Two diagonally opposite corners of a battery cabinet's frame need this upright, 2,000 a year; its top is 1,868.5 mm above its foot. From its outer corner at the foot, a 40 mm post, 60 mm high, stands inside it at 2 mm, and base rails as high begin at 42 mm. A 6.4 mm blind rivet through each outer face, 19.5 mm from the corner and 27 mm up, joins upright and post. M6 screws hold panels on both outer faces, 18.5 mm from the corner, at 69 mm and every 432 mm above. At the front, hinges use the same line at 164, 222, 1,644 and 1,702 mm, and trays are screwed on at 35.5 mm. Slide rails and a header meet a plane 50 mm in from the side, with M6 screws 19 mm deep; on the same line, an M6 stud at 1,560 mm earths the door. At the front, a breaker plate meets a plane 26 mm in, with M8 bolts 67 mm deep at 1,620 and 1,780 mm, and an earth lead's M8 bolt midway. A roof bearer meets the same plane, with two M8 bolts 67 mm deep and 24 mm apart, their heads under the side panel. Weight presses with 2.8 kN; a sling at 45 degrees lifts with 5.6 kN through these bolts, from an eye 89 mm deep.

One folded sheet offers every neighbour a flat face. It is 2 mm galvanised steel, turret punched for its many repeated holes, then bent; with no welding, the zinc stays whole.

- **Two outer faces, 50 mm wide,** take the panels, hinges and trays.
- **A lip 30 mm deep** gives slide rails and header their plane.
- **A step 26 mm inward,** with a flange to 85 mm, takes the bearer and the breaker plate. The bearer's M8 heads and the plate's nuts lie in the step, clear of the panel.

Below 61 mm only two 41 mm legs remain, to clear the base rails. Through their rivet holes the weight gives 2.8 kN / 130 mm² = 22 MPa. Shared evenly, the sling's upward pull makes each M8 bolt bear on the sheet with 2,800 / (8 x 2) = 175 MPa. But the eye is 22 mm beside the bolts, which puts up to 5,600 x 22 / 24 = 5,130 N sideways on each as well: together 365 MPa, if the bearer takes none of it. The sling's sideways pull adds to this, so the joint is to be proof loaded.

Thirty-five 8.7 mm holes suit self-clinching M6 nuts, as 2 mm sheet is too thin for a good thread. The full pattern is in every piece, so the same upright serves front and rear.

The model, in CadQuery:

```python
"""Left upright. The origin is the foot of the outer corner. Its mirror image, with the same holes, stands at the other two corners; there the keeper holes take the catch for the door's latch."""

import cadquery as cq

BOTH = (-1, 1)
CLEAR = {4: 4.5, 5: 5.5, 6: 6.6, 8: 9, 10: 11}  # clearance holes, ISO 273 medium
CLINCH_HOLE = {4: 5.4, 5: 6.4, 6: 8.7}
WIDTH, DEPTH, HEIGHT = 700, 830, 1970
SKIN = 1.5
DOOR_DEPTH = 21
DOOR_GAP = 4
MID_Z = 1033  # middle of the screw rows, the hinges and the handle
BODY_X, BODY_Y = WIDTH / 2, (DEPTH - DOOR_DEPTH - DOOR_GAP) / 2
RETURN_PLAY = 1  # between the frame and each return of a side panel
FRAME_X, FRAME_Y, FRAME_TOP = BODY_X - SKIN, BODY_Y - SKIN - RETURN_PLAY, HEIGHT - SKIN
SCREW_INSET, RIVET_INSET = 18.5, 19.5  # from the frame's corner
SCREW_ROWS = [432 * k for k in range(-2, 3)]  # about MID_Z
SCREW_Z = [MID_Z + z for z in SCREW_ROWS]
RIVET_Z = 127
RIVET_HOLE = 6.7
BASE_Z = 100
BASE_H = 60
POST = 40
UPRIGHT, UPRIGHT_T, UPRIGHT_R, UPRIGHT_LIP, UPRIGHT_STEP, UPRIGHT_REACH = 50, 2, 3, 30, 26, 85
POST_END = UPRIGHT_T + POST  # from the frame's corner to where the base rails begin
BOLT_Y = 333
BEARER_H = 55
BEARER_BOLT_Z = [-BEARER_H / 2 + s * 12 for s in BOTH]
LIP_HOLE_INSET, HEADER_SCREW_Z = 19, (-20, -48)
SHELF_PITCH = 280
SHELF_Z = [205 + SHELF_PITCH * k for k in range(5)]  # undersides of the trays
SLIDE_RISE = 42
SLIDE_RAIL_SCREW_AT = [(sy * (FRAME_Y - LIP_HOLE_INSET), sz * 46) for sy in BOTH for sz in BOTH]
SLIDE_Z = [z + SLIDE_RISE for z in SHELF_Z]
LEAD_RAIL_Z = 1600  # one more rail, on one side of the cabinet only, takes the battery's leads forward
RETAINER_RISE = 15
RETAINER_SCREW_X = 313
PLATE_Z = 1800
PLATE_BOLT_RISE = 80
BEARER_BOLTS_Z = [FRAME_TOP + z for z in BEARER_BOLT_Z]
PLATE_BOLT_Z = [PLATE_Z + s * PLATE_BOLT_RISE for s in BOTH]  # the earth lead's bolt is between them
HANDLE_L = 172
HANDLE_W = 34
HANDLE_SPAN = HANDLE_L - HANDLE_W  # from the spindle down to the key
SPINDLE_Z = MID_Z + HANDLE_SPAN / 2
KEEPER_SCREW_RISE = 40
HINGE_RISE = 740
HINGE_SCREW_RISE = 29
HINGE_Z = [MID_Z + s * HINGE_RISE for s in BOTH]
HINGE_SCREW_Z = [z + s * HINGE_SCREW_RISE for z in HINGE_Z for s in BOTH]
KEEPER_SCREW_Z = [SPINDLE_Z + s * KEEPER_SCREW_RISE for s in BOTH]
DOOR_STUD_Z = 1660


def holes(plane, offset, points, d):
    """Cutters through one thickness of the sheet, at points (across, height above the floor)."""
    return (
        cq.Workplane(plane)
        .workplane(offset=offset)
        .pushPoints([(across, z - BASE_Z) for across, z in points])
        .circle(d / 2)
        .extrude(UPRIGHT_T)
    )


web = UPRIGHT_STEP - UPRIGHT_T
inside = UPRIGHT - UPRIGHT_T
length = FRAME_TOP - BASE_Z
lip_levels = [level + z for level in [*SLIDE_Z, LEAD_RAIL_Z] for y, z in SLIDE_RAIL_SCREW_AT if y > 0] + [FRAME_TOP + z for z in HEADER_SCREW_Z]

# the section of a sheet bent square
outer = [(UPRIGHT_STEP, inside), (0, UPRIGHT), (0, 0), (UPRIGHT, 0)]
inner = [(web, UPRIGHT), (UPRIGHT_T, inside), (UPRIGHT_T, UPRIGHT_T), (inside, UPRIGHT_T)]
section = [
    (web, UPRIGHT_REACH), inner[0], *outer[1:], (UPRIGHT, UPRIGHT_LIP),
    (inside, UPRIGHT_LIP), *reversed(inner[1:]), outer[0], (UPRIGHT_STEP, UPRIGHT_REACH),
]
upright = cq.Workplane("XY").polyline(section).close().extrude(length)
for corners, radius in ((inner, UPRIGHT_R), (outer, UPRIGHT_R + UPRIGHT_T)):
    for x, y in corners:
        upright = upright.edges(cq.selectors.NearestToPointSelector((x, y, length / 2))).fillet(radius)

# clears the base rails
past = POST_END - 1
upright = upright.cut(
    cq.Workplane("XY").box(UPRIGHT_REACH - past, UPRIGHT_REACH, BASE_H + 1, centered=False).translate((past, 0, 0))
).cut(
    cq.Workplane("XY").box(UPRIGHT_REACH, UPRIGHT_REACH - past, BASE_H + 1, centered=False).translate((0, past, 0))
)

# the face at y = 0
front_screws = [(SCREW_INSET, z) for z in SCREW_Z + HINGE_SCREW_Z + KEEPER_SCREW_Z]
retainer_screws = [(FRAME_X - RETAINER_SCREW_X, z + RETAINER_RISE) for z in SHELF_Z]
upright = (
    upright
    .cut(holes("XZ", -UPRIGHT_T, [(RIVET_INSET, RIVET_Z)], RIVET_HOLE))
    .cut(holes("XZ", -UPRIGHT_T, front_screws + retainer_screws, CLINCH_HOLE[6]))
)

# the face at x = 0
upright = (
    upright
    .cut(holes("YZ", 0, [(RIVET_INSET, RIVET_Z)], RIVET_HOLE))
    .cut(holes("YZ", 0, [(SCREW_INSET, z) for z in SCREW_Z], CLINCH_HOLE[6]))
)

# the web and the lip
web_bolts = [(FRAME_Y - BOLT_Y, z) for z in [*PLATE_BOLT_Z, PLATE_Z, *BEARER_BOLTS_Z]]
upright = (
    upright
    .cut(holes("YZ", web, web_bolts, CLEAR[8]))
    .cut(holes("YZ", inside, [(LIP_HOLE_INSET, z) for z in lip_levels], CLINCH_HOLE[6]))
    .cut(holes("YZ", inside, [(LIP_HOLE_INSET, DOOR_STUD_Z)], 6))
)

result = upright
```
